- Closes the bore that holds a hand pump's check valves, and limits the outlet ball's lift to 1 mm. It must come out from the front for service.
- Datum: the outer face of a copper washer, 8.2 x 11.4 x 1 mm, that seals it. Distances run inward.
- The bore is threaded M8 x 1 from 1 to 12.5 mm, then 7 mm across.
- The outlet ball is 6 mm across; seated, its nearest point is at 17.02 mm. A spring, 5 mm outside and 4.2 mm inside, pushes on it and needs a seat at 10.5 mm.
- A 4 mm oil gallery crosses the bore from 16 to 20 mm and must stay open.
- Oil at 650 bar pushes outward with 65 MPa x 52.8 mm² = 3.4 kN.
- A crossbar lies 8.5 mm below the axis.
- Damp air outside; 3,000 a year.

Plug, spring seat and ball stop lie on one axis, so a single turned piece does all three. Free-cutting steel takes the fine thread cleanly and is strong enough. The thread holds the plug against the 3.4 kN. The thread relief, 6.4 mm across, is the weakest section, but it lies outside the thread and sees only the push of oil that creeps past the thread and under the collar: 65 MPa x (52.8 - 32.2) mm² = 1.3 kN, or 42 MPa. That leaves room for the tightening that keeps the washer pressed. Zinc plating protects the outside against the damp.

The M8 x 1 shank is 10.5 mm long, and its end is the spring's seat. From it a 3 mm nose runs on inside the spring to 16.02 mm. That is 1 mm short of the seated ball, and it ends at the near edge of the gallery, so the oil's way stays open.

A 12 mm collar covers the whole washer and clears the crossbar. The relief behind it lets the thread finish before the collar, so the collar can pull up square on the copper. A milled 7 mm hexagon takes a spanner from the front.

The part in FreeCAD (millimetres):

```python
"""Valve plug. Closes the check valves' bore; its nose limits the outlet ball's lift. Origin under the collar."""

import FreeCAD as App
import Part
from FreeCAD import Vector
from math import cos, pi, radians, sin, sqrt, tan

CHECK_FACE = -28.5
PLUG_WASHER = (8.2, 11.4, 1)  # DIN 7603 A, copper: bore, outside, thickness
FINE_RELIEF_W = 1.5
FINE_RELIEF_H = 0.8
OUTLET_BALL, OUTLET_SEAT_D, OUTLET_SEAT_Y = 6, 4.5, -7
CHECK_LIFT = 1
PLUG_THREAD, PLUG_SHANK, PLUG_NOSE_D = 8, 10.5, 3  # M8 x 1
PLUG_COLLAR_D, PLUG_COLLAR_T, PLUG_AF, PLUG_HEAD = 12, 2, 7, 7
PLUG_RECESS_H = 0.5


def seated(ball, seat):
    """How far a ball's centre stands from the rim of the hole that it closes."""
    return sqrt(ball**2 - seat**2) / 2


OUTLET_Y = OUTLET_SEAT_Y - seated(OUTLET_BALL, OUTLET_SEAT_D)
PLUG_SEAT_Y = CHECK_FACE + PLUG_RECESS_H
PLUG_Y = PLUG_SEAT_Y - PLUG_WASHER[2]


def turned(points):
    """A solid of revolution about z, from the (radius, z) points of its half section."""
    section = [Vector(r, 0, z) for r, z in points]
    face = Part.Face(Part.makePolygon(section + section[:1]))
    return face.revolve(Vector(0, 0, 0), Vector(0, 0, 1), 360)


def hexagon(af, h):
    """A hexagon on z = 0, its corners turned off at 30 degrees."""
    corner = af / sqrt(3)
    flat = 0.48 * af
    drop = (corner + 0.1 - flat) * tan(radians(30))
    points = [Vector(corner * cos(i * pi / 3), corner * sin(i * pi / 3), 0) for i in range(6)]
    head = Part.Face(Part.makePolygon(points + points[:1])).extrude(Vector(0, 0, h))
    return head.common(turned([(0, h), (flat, h), (corner + 0.1, h - drop), (corner + 0.1, 0), (0, 0)]))


nose_end = OUTLET_Y - OUTLET_BALL / 2 - CHECK_LIFT - PLUG_Y
thread_r = PLUG_THREAD / 2
relief_r = thread_r - FINE_RELIEF_H
body = turned([
    (0, PLUG_COLLAR_T),
    (PLUG_COLLAR_D / 2, PLUG_COLLAR_T),
    (PLUG_COLLAR_D / 2, 0),
    (relief_r, 0),
    (relief_r, -FINE_RELIEF_W),
    (thread_r, -FINE_RELIEF_W),
    (thread_r, -PLUG_SHANK + 0.6),
    (thread_r - 0.6, -PLUG_SHANK),
    (PLUG_NOSE_D / 2, -PLUG_SHANK),
    (PLUG_NOSE_D / 2, -nose_end),
    (0, -nose_end),
])
head = hexagon(PLUG_AF, PLUG_HEAD - PLUG_COLLAR_T).translated(Vector(0, 0, PLUG_COLLAR_T))
plug = body.fuse(head).removeSplitter()

result = plug
Part.show(result)
```
